At either end of a robot elbow's range, a block on the lower arm must catch the swinging forearm if control fails.

- Energy to absorb: 240 J, with the contact's centre 128 mm from the elbow axis.
- The forearm may run on by no more than 10° after first contact.
- The block stands on a flat steel plate, 44 × 30 mm, and is bonded to it. A flat steel face meets it 40 mm in front of that plate.
- Two M5 socket screws hold the plate. Their heads, 8.5 mm across and 5 mm high, stand on it at (−14, −6) and (14, 6) mm from its centre, and a key must reach them with the block in place.
- Oil and coolant are present.
- It may be replaced after a crash.
- Two per robot, 800 a year.

Ten degrees at 128 mm is a stroke of 22 mm. A block 40 mm thick, squeezed by half, uses 20 mm, or 9°. Stopping 240 J in that distance takes a mean force of 12 kN.

The block covers the whole 44 × 30 mm plate to keep the pressure down. Less the two holes, 1,163 mm² remain, so the mean pressure is 10.3 MPa. That calls for hard rubber, 90 Shore A, and NBR stands oil. I estimate that it takes 230 J at half its thickness, so 240 J squeezes it slightly further, still within 10°; a drop test must confirm this.

Two 10 mm holes run right through. The 8.5 mm screw heads lie at the bottom of them, 15 mm below the face even when the rubber is squeezed by half, so steel never meets steel. A hex key passes down the same holes.

A plain block needs no mould: it is sawn from extruded rubber and drilled in a jig.

CAD program (OpenSCAD, mm):

```openscad
// Elbow pad.

$fn = 96;

eps = 0.01;

HEAD = 8.5;  // M5 screw head

pad = [44, 30, 40];  // long, high, thick
screws = [[-14, -6], [14, 6]];

// Holes through a rubber pad, in which the heads of its plate's screws lie deep.
module head_wells(thickness, spots) {
    for (spot = spots)
        translate([spot[0], spot[1], -eps])
            cylinder(d = HEAD + 1.5, h = thickness + 2 * eps);
}

difference() {
    translate([-pad[0] / 2, -pad[1] / 2, 0])
        cube(pad);
    head_wells(pad[2], screws);
}
```
